A sidescan array of about 7 kg hangs between two bulkheads, and this part holds one of its ends and fixes its tilt, which must return exactly after a refit. From the bulkhead's face, the array's flat back, 110 mm wide, has M8 threads at 102 and 146 mm and a 6 mm dowel at 124 mm, all on its centreline; from the plane of that back, the bulkhead has M8 holes at 62 and 98 mm depth and two 6 mm dowels at 80 mm, 28 mm to each side. The welded bay may be up to 2 mm longer or shorter at each end, crane snatches multiply the weight by 3.5, and four parts a year work in sea water.

Two faces at a right angle call for a folded angle. One leg lies on the array's back for 165 mm, the other stands 118 mm deep against the bulkhead, and both are 80 mm wide.

Half the array in a snatch weighs 120 N, and even with all of it bending the flat leg, 120 N x 124 mm on 480 mm³ makes only 31 MPa. The 6 mm thickness mainly gives the dowels a proper seat.

The two dowels in the bulkhead are 56 mm apart and set the tilt, so their holes are drilled and reamed to 6 H7 after folding, both at 80 mm from the flat leg's outer face. Toward the array all three holes are slots with 4 mm of travel along its length, which takes up the bay's error without turning the array.

5052-H32 sheet folds at an inside radius of 9 mm without cracking and stands sea water well. The outline and slots are laser cut before folding.

The model, in OpenSCAD:

```openscad
// Array bracket. Y runs along the array from its middle, so the bulkhead's face is at y = 394; the array's back lies on z = 0, and depth runs toward -z.

$fn = 96;
eps = 0.01;

PLATE = 10;
STATIONS = [417, 1147, 1945, 2548];  // middles of the bulkheads
ARRAY_SCREWS = [248, 292];
ARRAY_DOWEL = 270;
DOWEL_D = 6;
DOWEL_SLIP = 6.3;
BRACKET_SLOTS = [[ARRAY_DOWEL, DOWEL_SLIP], for (y = ARRAY_SCREWS) [y, 9]];
BRACKET_FLOAT = 4;  // slots take up the welded bay's length
BAY = STATIONS[2] - STATIONS[1] - PLATE;
BRACKET_W = 80;
BRACKET_T = 6;
BRACKET_R = 9;
BRACKET_LEGS = [165, 118];
BRACKET_BOLTS = [62, 98];
BRACKET_DOWELS = [[80, -28], [80, 28]];
CLEAR_M8 = 9;

foot = BRACKET_LEGS[0];
leg = BRACKET_LEGS[1];

// A hole through the upright leg, from the bulkhead's face.
module drilled(d, x, z) {
    translate([x, BAY / 2 + eps, -z])
        rotate([90, 0, 0])
            cylinder(d = d, h = BRACKET_T + 2 * eps);
}

// A folded U with its back on y = 0 and its legs toward +y.
module channel_section(width, height, t, r) {
    core = [width - 2 * (r + t), 2 * (height - r - t)];
    intersection() {
        translate([0, height])
            difference() {
                offset(r = r + t) square(core, center = true);
                offset(r = r) square(core, center = true);
            }
        translate([-width / 2, 0]) square([width, height]);
    }
}

module slot(separation, width) {
    hull()
        for (y = [-separation / 2, separation / 2])
            translate([0, y]) circle(d = width);
}

module bracket() {
    difference() {
        rotate([-90, 0, 90])
            linear_extrude(BRACKET_W, center = true)
                intersection() {
                    channel_section(BAY, leg, BRACKET_T, BRACKET_R);
                    translate([BAY / 2 - foot, -1]) square([foot + 1, leg + 2]);
                }
        for (s = BRACKET_SLOTS)
            translate([0, s[0], -BRACKET_T - eps])
                linear_extrude(BRACKET_T + 2 * eps)
                    slot(BRACKET_FLOAT, s[1]);
        for (z = BRACKET_BOLTS)
            drilled(CLEAR_M8, 0, z);
        for (p = BRACKET_DOWELS)
            drilled(DOWEL_D, p[1], p[0]);
    }
}

bracket();
```
